Learners open the controller box of a teaching robot often, so its cover must go on and come off by hand without tools. Taking the middle of the box's rim as datum, the box is 94 x 99 mm outside and 90 x 95 inside with 3 mm inner corners, and has a V-groove 26 long and 0.7 deep in each y wall, centred at x 0 and 3.4 below the rim. Four round key caps, 11 mm in diameter, stand at x -30.1, -9.5, 11.1 and 31.7, y 33.5, with their tops 2.8 above the rim and a stroke of 0.25, and must be pressed from outside; the key board lies 8.8 below the rim. It is used indoors, at 100 a year.

A flat cover with a lip meets the need, and the catches can be part of it. I print it in PLA with the top face on the bed and the lip up, which gives a smooth outside and no support.

The plate is 2.6 mm thick and overhangs the box by 1 mm all round, enough for fingertips. With the caps 2.8 mm above the rim, the keys stand 0.2 mm proud, where a finger reaches them. Their openings are 11.8 x 12.4 mm.

The lip is 1.6 mm thick and 5 mm deep, with 0.2 mm of play a side. On each y side a ridge 24 mm long stands out 0.7 mm, so it has to spring past the wall by 0.5 mm. It is ramped both ways, so the lid pulls off as it went on.

There are also a window of 18.4 x 29.2 mm and a 2 mm pinhole.

The model, in OpenSCAD:

```openscad
// Lid. Origin: the middle of the face that lies on the box's rim.

$fn = 96;

FIT = 0.2;                       // play a side between printed pieces
LEAD_IN = 0.5;
WALL = 2;
BOX_X0 = 52.5;
BOX_L = 94;
BOX_W = 99;
BOX_H = 37;
BOX_ROUND = 5;
BOX_X = BOX_X0 + BOX_L / 2;
LID_T = 2.6;
LID_OVER = 1;
LID_CHAMFER = 0.8;
LIP_T = 1.6;
LIP_H = 5;
BARB = 0.7;                      // lid catches, ramped both ways so that the lid pulls off
BARB_L = 24;
BARB_Z = BOX_H - 3.4;
LID_WINDOW = [18.4, 29.2];
LID_WINDOW_AT = [74, -3.2];
LID_PINHOLE = 2;
LID_PINHOLE_AT = [92.3, 11];
KEY_X0 = 69.4;
KEY_PITCH = 20.6;
KEY_Y = 33.5;
KEY_OPENING = [11.8, 12.4];
KEY_COUNT = 4;

lip_l = BOX_L - 2 * WALL - 2 * FIT;
lip_w = BOX_W - 2 * WALL - 2 * FIT;
eps = 0.01;

module rounded_rectangle(l, w, r) {
    offset(r = r) square([l - 2 * r, w - 2 * r], center = true);
}

// Rounded plate on z = 0 with its top edge chamfered
module chamfered_plate(l, w, r, h, c) {
    hull() {
        linear_extrude(h - c) rounded_rectangle(l, w, r);
        linear_extrude(h) rounded_rectangle(l - 2 * c, w - 2 * c, r - c);
    }
}

module lip() {
    difference() {
        translate([0, 0, eps])
            mirror([0, 0, 1])
                chamfered_plate(lip_l, lip_w, BOX_ROUND - WALL, LIP_H + eps, LEAD_IN);
        translate([0, 0, -LIP_H - eps])
            linear_extrude(LIP_H + 3 * eps)
                rounded_rectangle(lip_l - 2 * LIP_T, lip_w - 2 * LIP_T, BOX_ROUND - WALL - LIP_T);
    }
    for (side = [-1, 1])
        translate([0, side * lip_w / 2, BARB_Z - BOX_H])
            rotate([90, 0, 90])
                linear_extrude(BARB_L, center = true) circle(BARB, $fn = 4);
}

module openings() {
    for (k = [0 : KEY_COUNT - 1])
        translate([KEY_X0 + k * KEY_PITCH - BOX_X, KEY_Y])
            square(KEY_OPENING, center = true);
    translate([LID_WINDOW_AT[0] - BOX_X, LID_WINDOW_AT[1]])
        square(LID_WINDOW, center = true);
    translate([LID_PINHOLE_AT[0] - BOX_X, LID_PINHOLE_AT[1]])
        circle(d = LID_PINHOLE);
}

difference() {
    union() {
        chamfered_plate(BOX_L + 2 * LID_OVER, BOX_W + 2 * LID_OVER, BOX_ROUND, LID_T, LID_CHAMFER);
        // Locating lip with two catches
        lip();
    }
    translate([0, 0, -eps])
        linear_extrude(LID_T + 2 * eps) openings();
}
```
